A robot lifts trays with a gripper at each end of a level beam. The beam hangs under the robot's tool flange. Datum: the middle of the beam's top.

- Above it is a 14 mm thick round head, 100 mm across. The flange over that has M8 threads 14 mm deep, at 20 mm to each side of the beam's centreline and 34.6 mm to each end.
- At each end, an upright plate is held by four M8 screws on a 40 mm square. The plates' inner faces are 740 mm apart.
- Two 6 mm air hoses come down through the centre, in a plastic sleeve 15.8 mm across, to a distributor under the beam, which has two M5 screws 30 mm apart. Four hoses run on to the ends.
- Each end carries about 7.5 kg, tray included, and the arm's jerks can double that.
- 400 a year.

At each end the load bends the beam with 2 × 7.5 × 9.81 × 0.37 = 54 N m. A light hollow section does this well, so I saw the beam from 80 × 80 mm slotted aluminium profile, 740 mm long. The plates then sit directly on its ends.

The profile's four cores are 40 mm apart and 6.8 mm wide, the tapping size for M8. The end threads are cut straight into them, 22 mm deep.

Four 9 mm holes go right through for long screws into the flange, which clamp the head as well. They come out in the middle of the slots, so each screw needs a thick washer to span the slot.

A 16 mm hole through the centre takes the hoses in their sleeve, which keeps them off the drilled edges. The distributor's two M5 threads are in the 6 mm wall between the lower slots. The upper side slots carry the hoses to the ends. Their mouths are 8 mm wide and would let a 6 mm hose spring out and snag, so push-in slot clips hold each hose at both ends of its run in the slot.

Sawing, drilling and tapping are all the work there is.

The part in CadQuery (millimetres):

```python
"""Clamp spine.

The origin is on the flange's face, 14 mm above the middle of the beam's top; y runs along the beam, z up."""

import math
import cadquery as cq

CLEAR = {3: 3.4, 4: 4.5, 5: 5.5, 6: 6.6, 8: 9, 10: 11, 12: 13.5, 16: 17.5, 20: 22}  # ISO 273 medium


def polar(r, angle):
    return r * math.cos(math.radians(angle)), r * math.sin(math.radians(angle))


TOOL_CIRCLE = 80
HEAD_T = 14
HOSE_HOLE = 16
SPINE_LENGTH, SPINE_W, SPINE_PITCH, SPINE_CORE = 740, 80, 40, 6.8
SPINE_SLOT = [(4, 0), (4, 4.5), (10, 4.5), (10, 7), (4, 12.5)]
SPINE_ROOM = [(7.5, 34), (7.5, 32), (13.5, 26), (13.5, 13.5)]
SPINE_Z, SPINE_LOW = -HEAD_T - SPINE_W / 2, -HEAD_T - SPINE_W
MANIFOLD_SCREWS = (-15, 15)
HEAD_HOLES = [polar(TOOL_CIRCLE / 2, angle) for angle in (60, 120, 240, 300)]


def spine_section():
    """The corners of the profile's outline, and those of its hollow."""
    half = SPINE_W / 2
    slot = SPINE_SLOT + [(-x, depth) for x, depth in SPINE_SLOT[::-1]]
    side = [(half, half), *[(middle + x, half - depth) for middle in (SPINE_PITCH / 2, -SPINE_PITCH / 2) for x, depth in slot]]
    quarter = SPINE_ROOM[::-1] + [(-x, y) for x, y in SPINE_ROOM[:-1]]
    return [[(c * x - s * y, s * x + c * y) for c, s in ((1, 0), (0, 1), (-1, 0), (0, -1)) for x, y in points] for points in (side, quarter)]


outline, hollow = spine_section()
spine = (
    cq.Workplane("XZ", origin=(0, 0, SPINE_Z))
    .polyline(outline).close()
    .polyline(hollow).close()
    .rarray(SPINE_PITCH, SPINE_PITCH, 2, 2).circle(SPINE_CORE / 2)
    .extrude(SPINE_LENGTH / 2, both=True)
)

# Screw holes and hose hole, right through the beam
bottom = cq.Workplane("XY", origin=(0, 0, SPINE_LOW))
spine = spine.cut(bottom.pushPoints(HEAD_HOLES).circle(CLEAR[8] / 2).extrude(SPINE_W))
spine = spine.cut(bottom.circle(HOSE_HOLE / 2).extrude(SPINE_W))

# M5 taps for the manifold, through the bottom wall
manifold_taps = (
    cq.Workplane("XY", origin=(0, 0, SPINE_LOW))
    .pushPoints([(0, y) for y in MANIFOLD_SCREWS])
    .circle(5 / 2)
    .extrude(6)
)
spine = spine.cut(manifold_taps)

# M8 taps in the cores, at both ends
for end in ("<Y", ">Y"):
    spine = (
        spine.faces(end).workplane(origin=(0, 0, SPINE_Z))
        .rarray(SPINE_PITCH, SPINE_PITCH, 2, 2)
        .hole(8, 22)
    )

result = spine
```
